The customer's door of an ice cream kiosk is a 1.5 mm steel skin with large openings for a screen and a window. Two upright stiffeners, one on each side of the openings, keep it flat and carry the screen's bracket. Please design one piece that serves both places.

- It stands between the door's end caps, 1,439 mm apart, against the skin's inner face. Heights below are from the lower cap.
- The bracket's feet lie 50 mm behind the skin's inner face. Their M4 screws come at 1,124.5 and 1,214.5 mm on the stiffener's centre line.
- An M4 earth screw at 1,269.5 and an M5 cable clip at 1,354.5 mm use the same face.
- From the centre line there are 19 mm free on either side.
- Loads: 250 N from a leaning customer at mid-height, and 45 N of screen weight.

Quantity: 400 a year. The door is painted after welding.

Bending from a leaning customer decides the section. The bracket's position asks for 50 mm of depth, and the space allows no more than 19 mm on either side of the centre.

Steel tube 50 x 30 x 2 fits and welds to the skin. Its second moment, less the rounded corners, is 97,500 mm⁴, so 250 N at mid-height bows it 250 x 1,439³ / (48 x 210,000 x 97,500) = 0.76 mm, at 23 MPa. An open channel of that size would twist more, because the bracket pulls on one face.

It is sawn to 1,439 mm and drilled in a jig, with all holes in the rear face. A 2 mm wall is thin for threads, so the holes take blind rivet nuts set after painting: three of 6 mm for M4 and one of 7 mm for M5. Paint would insulate the earth screw, so its hole and a spot 12 mm across round it are masked before painting, and the earth wire's lug bears on bare steel.

Both stiffeners get all four holes. Two stay unused on one of them, which costs less than keeping a second part.

The part in build123d (millimetres):

```python
"""Door rib."""

from functools import cache
from math import radians, tan
from build123d import *

FRONT = (0, -1, 0)
CUT = Mode.SUBTRACT
BOTH = (-1, 1)
NUT_HOLE = {3: 5, 4: 6, 5: 7, 6: 9}  # for blind rivet nuts
SHEET = 1.5
TUBE_WALL = 2
DOOR_Z0 = 224
DOOR_Z1 = 1666
FRAME_AT = (-146, 943)
SCREEN_Z = 1395
RIB_X, RIB_W, RIB_D = [FRAME_AT[0] + s * 365 for s in BOTH], 30, 50
BRACKET_SCREWS = [(x, SCREEN_Z + s * 45) for x in RIB_X for s in BOTH]
RIB_EARTH = SCREEN_Z + 100
RIB_CLIP = 1580


def pins(points, way, d, length, mode=Mode.ADD):
    with Locations(*[Plane(p, z_dir=way) for p in points]):
        Cylinder(d / 2, length, align=(Align.CENTER, Align.CENTER, Align.MIN), mode=mode)


def drill(points, way, d, depth, point=False, lead=0):
    """Holes from the points along way; point leaves the drill's cone, lead a chamfer at the mouth."""
    pins(points, way, d, depth, CUT)
    low = (Align.CENTER, Align.CENTER, Align.MIN)
    if point:
        with Locations(*[Plane(Vector(p) + Vector(way).normalized() * depth, z_dir=way) for p in points]):
            Cone(d / 2, 0, d / 2 / tan(radians(59)), align=low, mode=CUT)
    if lead:
        with Locations(*[Plane(p, z_dir=way) for p in points]):
            Cone(d / 2 + lead, d / 2, lead, align=low, mode=CUT)


@cache
def square_tube(w, h, wall, r, length):
    """A sawn length of box section, from z = 0."""
    with BuildPart() as tube:
        with BuildSketch():
            RectangleRounded(w, h, r)
            RectangleRounded(w - 2 * wall, h - 2 * wall, r - wall, mode=CUT)
        extrude(amount=length)
    return tube.part


@cache
def make_door_rib():
    start = DOOR_Z0 + SHEET
    with BuildPart() as rib:
        add(square_tube(RIB_W, RIB_D, TUBE_WALL, 3, DOOR_Z1 - SHEET - start))
        drill([(0, RIB_D / 2, z - start) for x, z in [*BRACKET_SCREWS[2:], (0, RIB_EARTH)]], FRONT, NUT_HOLE[4], TUBE_WALL)
        drill([(0, RIB_D / 2, RIB_CLIP - start)], FRONT, NUT_HOLE[5], TUBE_WALL)
    return rib.part


result = make_door_rib()
```
